- One half of a split clamp that joins a drone's leg to its skid. The other half closes on it in the plane of both tubes' axes.
- Datum: where the two axes cross, at 80°.
- Both tubes are 19.05 mm across. The skid runs through; the leg, with a 1.3 mm wall, ends 21 mm from the datum.
- Each tube has a 4.2 mm hole facing this half: the skid's at the datum, the leg's 33 mm along it.
- 2.9 mm tapping screws come from the other half: one 15 mm along the leg's axis, and two 36 mm along it, 14 mm to either side.
- A hard landing sends 735 N down the leg, shared by both halves.
- Mud, fertiliser, frost.
- Quantity: 1,200 a year.

Two channels, a shoulder, pips and screw posts in one small piece call for a mould. Everything faces the split, so the tool opens straight, with 1.5° of draft on the outer ends, 0.55° in the pilot holes and no side cores. The shoulder's face has no draft, so that the leg stands flat on it; only 1.4 mm wide, it still comes off the core. Glass-filled nylon is stiff enough and takes tapping screws without inserts.

The shell is 12.5 mm in radius, 3 mm thick over the tubes. The leg's whole wall stands on a shoulder: 735 N over 72 mm² in the two halves is 10 MPa, little for this nylon. Pips 4 mm across and 1.5 mm high enter the tubes' holes, so neither tube turns or slides if the clamping relaxes.

The half stops 0.3 mm short of the split plane, so the screws squeeze the tubes before the halves meet. Their 2.4 mm pilot holes run through a post between the tubes and two 8 mm ears beside the leg.

The part in CadQuery (millimetres):

```python
"""Tee back."""

import cadquery as cq

SMALL_D = 19.05
LEG_RAKE = 10
TEE_R, TEE_RUN, TEE_BRANCH, TEE_GAP, TEE_TUBE = 12.5, 22, 44, 0.3, 21
TEE_POST, TEE_EAR, TEE_EAR_D, TEE_EAR_H, TEE_PILOT = 15, (36, 14), 8, 7, 2.4
TEE_SHOULDER = 16.2
PIP_D = 4
PIP_H = 1.5
PIP_IN = 12
RAIL_ANGLE = 90 - LEG_RAKE

# Places along the branch, before it is turned to its angle
POST = (TEE_POST, 0)
EARS = [TEE_EAR, (TEE_EAR[0], -TEE_EAR[1])]


def turned(part, angle):
    return part.rotate((0, 0, 0), (0, 0, 1), angle)


def cones(points, z, r1, r2, height):
    cone = cq.Solid.makeCone(r1, r2, height)
    return (
        cq.Workplane("XY", origin=(0, 0, z))
        .pushPoints(points)
        .eachpoint(lambda loc: cone.moved(loc), True)
    )


def drafted_block(length):
    return (
        cq.Workplane("XY", origin=(0, 0, TEE_GAP))
        .rect(length, 3 * TEE_R)
        .extrude(TEE_R, taper=1.5)
    )


def tee_body(angle):
    """Half a tee as a solid: its run along X, its branch at an angle, all above the split."""
    run = (
        cq.Workplane("YZ")
        .circle(TEE_R)
        .extrude(TEE_RUN + 1, both=True)
        .intersect(drafted_block(2 * TEE_RUN))
    )
    branch = (
        cq.Workplane("YZ")
        .circle(TEE_R - 0.1)
        .extrude(TEE_BRANCH + 1)
        .intersect(drafted_block(2 * TEE_BRANCH))
    )
    ears = cones(EARS, TEE_GAP, TEE_EAR_D / 2 + 0.2, TEE_EAR_D / 2, TEE_EAR_H - TEE_GAP)
    return run.union(turned(branch, angle)).union(turned(ears, angle))


def tee_room(angle):
    """The channels of the two tubes, with a pip in each and the middle screw's post between them."""
    run = cq.Workplane("YZ").circle(SMALL_D / 2).extrude(TEE_RUN + 2, both=True)
    branch = (
        cq.Workplane("YZ")
        .circle(TEE_SHOULDER / 2)
        .extrude(TEE_TUBE)
        .union(
            cq.Workplane("YZ", origin=(TEE_TUBE, 0, 0))
            .circle(SMALL_D / 2)
            .extrude(TEE_BRANCH - TEE_TUBE + 2)
        )
    )
    post = cones([POST], -1, 3.2, 3.7, TEE_R)
    pips = cones(
        [(TEE_TUBE + PIP_IN, 0), (0, 0)],
        SMALL_D / 2 - PIP_H,
        PIP_D / 2 - 0.1,
        PIP_D / 2 + 0.1,
        2 * PIP_H,
    )
    return (
        run.union(turned(branch, angle))
        .cut(turned(post, angle))
        .cut(turned(pips, angle))
    )


def tee_holes(angle):
    """Pilot holes for the three screws."""
    r = TEE_PILOT / 2
    return turned(cones([POST] + EARS, TEE_GAP, r + 0.06, r - 0.06, TEE_R), angle)


def tee_back(angle):
    """The back is the cap's mirror image, with pilot holes."""
    return tee_body(-angle).cut(tee_room(-angle)).cut(tee_holes(-angle))


result = tee_back(RAIL_ANGLE)
```
